A toy van for one-year-olds gets a steering wheel that looks right but doesn't turn. Take the top of the dashboard as z 0, in mm, with the wheel's axis upright.

On the dashboard is a square socket, 8 mm wide at its mouth, 7.8 at its floor and 3 deep, with its floor at z 0. A 2.9 x 13 tapping screw comes up through the middle and stands 9 mm above that floor; its last 2.3 mm are the point. The windscreen's inner face is 20 mm from the axis.

Small hands reach in through the windows, so the wheel must take a 90 N pull straight up without coming off. One per van, 60,000 vans a year.

Wheel and column are one PP moulding, because a joint between them would be one more place to fail. The wheel is 34 mm across, which leaves 3 mm to the windscreen. Three spokes 8 mm wide join the rim to the middle.

The column is 7.6 mm square and 11 mm long. It fits the socket with a little play, and its flats stop it turning. It tapers slightly toward its foot, so it draws from the mould and drops in easily.

A 2.3 mm pilot hole, 12.2 mm deep, takes the screw with room beyond its tip. About 6.7 mm of full thread holds: 90/(π x 2.9 x 6.7) = 1.5 MPa of shear, low for PP. At least 2.5 mm of wall is left around the pilot at the flats. The mould parts under the rim, with the gate there.

The model, in CadQuery:

```python
"""Steering wheel. Its square column points down from z = 0 and is screwed through the dashboard to the chassis.
Here z = 0 is the underside of the rim, 11 mm above the top of the dashboard."""

import math

import cadquery as cq

COLUMN_W = 7.6
STEERING_D = 34
STEERING_H = 11
SCREW_L = 13
PILOT_D = 2.3


def turned(profile, r):
    """A round on z = 0, through points (radius, z) from its foot to the axis, with corners r."""
    corners = profile[1:-1]
    low = (min(x for x, z in corners) - 0.1, min(z for x, z in corners) - 0.1, -1)
    high = (max(x for x, z in corners) + 0.1, max(z for x, z in corners) + 0.1, 1)
    outline = (
        cq.Sketch()
        .polygon([*profile, (0, 0), profile[0]])
        .vertices(cq.selectors.BoxSelector(low, high))
        .fillet(r)
    )
    return cq.Workplane("XZ").placeSketch(outline).revolve(360, (0, 0, 0), (0, 1, 0))


def gap(by=0):
    """The opening between two spokes, grown outwards by the given amount."""
    outer = r - 4.8 + by
    inner = r - 9.4 - by
    half_spoke = 4 - by

    def corner(radius):
        angle = math.radians(30) + math.asin(half_spoke / radius)
        return radius * math.cos(angle), radius * math.sin(angle)

    x0, y0 = corner(outer)
    x1, y1 = corner(inner)
    return (
        cq.Sketch()
        .arc((x0, y0), (0, outer), (-x0, y0))
        .segment((-x0, y0), (-x1, y1))
        .arc((-x1, y1), (0, inner), (x1, y1))
        .segment((x1, y1), (x0, y0))
        .assemble()
        .vertices()
        .fillet(1.5 + by)
    )


r = STEERING_D / 2
wheel = turned([(r, 0), (r - 0.3, 4.4), (r - 3.5, 4.4), (r - 4.2, 3.4), (0, 3.4)], 0.7)

# Gaps between the three spokes, widening upwards
gap_top = gap(4 * math.tan(math.radians(1))).moved(cq.Location(cq.Vector(0, 0, 4)))
opening = cq.Workplane("XY").placeSketch(gap(), gap_top).loft(ruled=True)
for angle in (0, 120, 240):
    wheel = wheel.cut(opening.rotate((0, 0, 0), (0, 0, 1), angle))

# Square column, with the pilot hole from its foot
column = (
    cq.Workplane("YX")
    .placeSketch(cq.Sketch().rect(COLUMN_W, COLUMN_W).vertices().fillet(1.1))
    .extrude(STEERING_H, taper=0.7)
)
pilot = (
    cq.Workplane("XY", origin=(0, 0, -STEERING_H))
    .circle(PILOT_D / 2)
    .extrude(SCREW_L - 0.8, taper=0.55)
)

result = wheel.union(column).cut(pilot)
```
